- Ties the rear of an electric actuator for care beds to the furniture. It takes the lead screw's thrust directly, so that the plastic housing carries none.
- Datum: outer face of the housing's rear wall.
- Furniture: 12 mm pin, 19 mm behind the datum, through an 8 mm lug.
- Screw bearing: 12 × 32 × 15.9 mm, rear face 18.4 mm in front of the datum, outer ring held both ways. A nut 18.5 mm over its corners and the screw's tip reach 7.4 mm behind it.
- Two housing halves close round the part: a 21.4 mm opening in a 4.3 mm wall, then a 37.1 mm pocket. The pocket's first 8.7 mm has flats 30.2 mm apart, parallel to the pin. The housing must neither slide nor turn on the part.
- A gear wheel turns 38 mm in front of the datum.
- Push 8,000 N, pull 1,500 N.
- Splashed and wiped, IP54.
- 20,000 a year.

One piece of C45 runs from pin to bearing, so 8,000 N never enters the plastic. It is turned from bar; slot, pin hole and flats are milled, and chrome plating protects it from splashes.

- **Pin end:** the hole is 12.1 mm and the slot 8.6 mm, which leaves the lug 0.3 mm each side.
- **Push:** the outer ring sits on a 32/27 mm shoulder at 8,000 / 232 mm² = 34 MPa. A 1 mm deep relief keeps the turning inner ring clear.
- **Pull:** a 0.8 mm lip is rolled over the outer ring. If the ring touches only the lip's inner edge, 1.3 mm out, 1,500 N bends it at about 180 MPa. This needs a test. The bearing cannot be changed afterwards.
- **Housing:** a neck 4.5 mm long traps the 4.3 mm wall, and flats 30 mm apart stop rotation. A 19 mm groove takes an O-ring of 1.5 mm cord, squeezed to 1.2 mm.

The part in OpenSCAD (millimetres):

```openscad
// Rear clevis.

$fn = 96;
eps = 0.01;

COLLAR_X = -2;
WHEEL_X = 43;
WHEEL_W = 14;
ROD_D = 25;
CLEVIS_L = 34;
SLOT_W = 8.6;
SLOT_CHAMFER = 0.8;
HOLE_D = 12.1;
SLOT_L = 28;
CLEVIS_HOLE_Z = -19;
NECK_D = 21.2;
NECK_L = 4.5;
NECK_SEAL = 19;
HEEL_L = 9;
HEEL_FLATS = 30;
CUP_D = 37;
CUP_BORE = 20;
CUP_RELIEF = 27;
ROLLED_T = 0.8;
ROLLED_D = 29.4;
SCREW_X = 9;
TAIL = [12, 32, 15.9];
SHIM_T = 1.2;
WASHER_T = 2.5;
HUB_X = WHEEL_X - WHEEL_W / 2;
TAIL_X = HUB_X - WASHER_T - SHIM_T - TAIL[2];

// A body of revolution about Z from [diameter, z] corners.
module turned(outline) {
    rotate_extrude()
        polygon([for (p = outline) [p[0] / 2, p[1]]]);
}

module sleeve(bore, d, length) {
    turned([[bore, 0], [d, 0], [d, length], [bore, length]]);
}

// A solid round from [diameter, z] corners, with grooves [diameter, from, to].
module shaft(outline, grooves) {
    difference() {
        turned(concat([[0, outline[0][1]]], outline, [[0, outline[len(outline) - 1][1]]]));
        for (g = grooves)
            translate([0, 0, g[1]])
                sleeve(g[0], 2 * g[0], g[2] - g[1]);
    }
}

CUP_SEAT = TAIL_X - COLLAR_X;
CUP_END = CUP_SEAT + TAIL[2];
CUP_FLOOR = SCREW_X - COLLAR_X;
CUP_POINT = CUP_FLOOR - CUP_BORE / 2 * tan(20);
ROLLED_OUT = TAIL[1] + 2 * ROLLED_T;
ROLLED_END = CUP_END + ROLLED_T;
CLEVIS_OUTLINE = [
    [ROD_D - 2, -CLEVIS_L], [ROD_D, 1 - CLEVIS_L], [ROD_D, NECK_L / 2], [CUP_D, NECK_L / 2],
    [CUP_D, CUP_END - 2], [ROLLED_OUT, CUP_END - 0.5], [ROLLED_OUT, ROLLED_END]
];
CUP_OUTLINE = [
    [ROLLED_D, ROLLED_END + eps], [ROLLED_D, CUP_END], [TAIL[1], CUP_END], [TAIL[1], CUP_SEAT],
    [CUP_RELIEF, CUP_SEAT], [CUP_RELIEF, CUP_SEAT - 1], [CUP_BORE, CUP_SEAT - 1]
];
CLEVIS_NECK = [NECK_D, 0, NECK_L];
CLEVIS_GROOVE = [NECK_SEAL, NECK_L / 2 - 1, NECK_L / 2 + 1];

module clevis() {
    difference() {
        shaft(CLEVIS_OUTLINE, [CLEVIS_NECK, CLEVIS_GROOVE]);

        // slot, with chamfered mouth
        translate([-ROD_D / 2 - eps, -SLOT_W / 2, -CLEVIS_L - eps])
            cube([ROD_D + 2 * eps, SLOT_W, SLOT_L + eps]);
        translate([0, 0, -CLEVIS_L])
            rotate([90, 0, 90])
                linear_extrude(2 * ROD_D, center = true)
                    circle(SLOT_W / 2 + SLOT_CHAMFER, $fn = 4);

        // cross hole
        translate([0, 0, CLEVIS_HOLE_Z])
            rotate([-90, 0, 0])
                cylinder(d = HOLE_D, h = 2 * ROD_D, center = true);

        // flats on the heel
        for (a = [0, 180])
            rotate([0, 0, a])
                translate([HEEL_FLATS / 2, -CUP_D / 2, NECK_L - eps])
                    cube([CUP_D, CUP_D, HEEL_L + eps]);

        // seat of the 3201, room for the lock nut, and the lip that is rolled over the outer ring
        turned(concat([[0, ROLLED_END + eps]], CUP_OUTLINE, [[CUP_BORE, CUP_FLOOR], [0, CUP_POINT]]));
    }
}

clevis();
```
